- Hand knob on an instrument's lid; turns 180 degrees to lock it and press it down.
- Datum: the shaft's axis and the knob's front face; depth counted inwards.
- Sits in a 43 mm hole in the lid's cover.
- Turns a knurled brass hub, 16 mm across, that begins 2.5 mm behind the face and runs deeper than the knob may.
- Stop: a fixed steel tab, 16 mm wide, 14 to 16 mm above the axis, reaching to 3.5 mm behind the face. The knob must meet one side of it at each end of the turn.
- The hub's set screw, from 8.5 mm behind the face, must stay reachable.
- Points left at the start, right at the end.
- Load: up to 1.1 N m in use, 2.5 N m when forced against the stop.
- Gloved hands, ethanol wipes.
- Needed: 1,500 a year.

Gloved fingers turn 1.1 N m more easily on a bar than on a round rim, so a grip bar crosses the face, 38 mm long and 15 mm high, tapering to 6 mm thick at its tip. A groove at one end is the pointer.

The body is a PC-ABS cup 41.5 mm across with an 8 mm skirt, 0.75 mm clear in the cover's hole. Inside, a boss is pressed over the hub, and the knurl bites in over 5.5 mm. Draft opens the bore from 15.6 mm at its bottom to 15.7 mm at its mouth, for a bite of 0.15 to 0.2 mm a side. In a bore of 15.9 to 16 mm the knurl would bite 0.05 mm a side at most and not at all at the mouth, no more than a moulded bore may vary, and the knob could slip. At 2.5 N m the knurl carries 312 N. Even a coarse one, of 1 mm pitch, has 50 teeth, which bear on at least 50 x 5.5 x 0.15 = 41 mm²: 7.6 MPa, where PC-ABS yields at about 50. The hub is pressed in hot and blown cool in its jig, so that the plastic flows into the knurl and the boss is not left stretched.

One rib, 2 mm thick, makes both stops. Its face lies 8 mm off the axis, half the tab's width, so it meets one side of the tab at the start and the other after exactly 180 degrees. Forced, it takes 2,500 / 15 = 167 N, and it is joined to boss, skirt and face.

The grip is cored from behind to keep its walls thin and avoid sink marks. Its sides are 2 to 3 mm thick. The two outer cores' end faces slope with the bar's ends and leave them about 2.5 to 2.7 mm thick, 1.8 mm at the pointer's groove; short upright cores would leave 3 to 5 mm, up to twice the face, and the ends would sink. The webs between the cores are 3.4 to 3.9 mm thick, as the boss behind them keeps the cores apart, and may still sink faintly at the sides. So the mould is spark-eroded to a fine texture on the bar, which hides such marks.

The model, in CadQuery:

```python
"""Knob. z = 0 is its front face and z points outwards, so depths behind the face are negative."""

from math import radians, tan
import cadquery as cq

LID_WALL = 2.5
KNOB_D = 41.5
KNOB_SKIRT = 8
GRIP_H = 15
HUB_R = 8
STOP_W = 16


def lean(height, angle):
    return abs(height) * tan(radians(angle))


def boss(d, root, end, draft=0.5):
    """A drafted round boss or hole along z, d across at its free end."""
    return (
        cq.Workplane("XZ")
        .polyline([(0, root), (d / 2 + lean(end - root, draft), root), (d / 2, end), (0, end)])
        .close()
        .revolve(360, (0, 0, 0), (0, 1, 0))
    )


def rib(length, width, root, end, draft=0.5):
    """A drafted rib or pocket along z, length x width at its free end."""
    more = lean(end - root, draft)
    return (
        cq.Workplane("XY")
        .workplane(offset=root)
        .rect(length + 2 * more, width + 2 * more)
        .workplane(offset=end - root)
        .rect(length, width)
        .loft(ruled=True)
    )


def knob_room():
    return boss(KNOB_D - 4.2, -KNOB_SKIRT, -LID_WALL, 1)


r, skin = KNOB_D / 2, LID_WALL

# grip bar, blended into the face
sections = [
    cq.Sketch().rect(length, width).vertices().fillet(1.5).moved(cq.Location((0, 0, z)))
    for z, length, width in ((0, 38, 12), (2.5, 37.5, 8.5), (GRIP_H, 32, 6))
]
grip = cq.Workplane("XY").placeSketch(*sections).loft(ruled=True)

pointer = (
    cq.Workplane("XZ")
    .polyline([(-r, 1), (2.3 - r, 1), (-15.4, GRIP_H - 0.5), (-12, GRIP_H - 0.5), (-12, GRIP_H), (-r, GRIP_H)])
    .close()
    .extrude(0.5, both=True)
)

knob = (
    boss(KNOB_D - 0.2, -KNOB_SKIRT, 0, 0.7)
    .union(grip)
    .cut(knob_room())
    .union(rib(2, 35, -skin, -KNOB_SKIRT).translate((STOP_W / 2 + 1, 0, 0)))  # meets the stop at both ends of the turn
    .union(boss(2 * (HUB_R + skin), -skin, -KNOB_SKIRT))
    .cut(boss(2 * HUB_R - 0.4, -KNOB_SKIRT, -skin))  # the hub is pressed in hot, and its knurl bites into it
    .cut(pointer)
)
knob = knob.cut(rib(14, 2.4, -skin, GRIP_H - skin, 1))  # cored grip
for side in (-1, 1):  # the outer cores start clear of the boss, and their ends slope with the bar's
    core = [
        cq.Sketch().rect(end - start, width).moved(cq.Location((side * (start + end) / 2, 0, z)))
        for z, start, end, width in ((-skin, 10.65, 17, 2.9), (GRIP_H - skin, 10.9, 14, 2.4))
    ]
    knob = knob.cut(cq.Workplane("XY").placeSketch(*core).loft(ruled=True))

result = knob
```
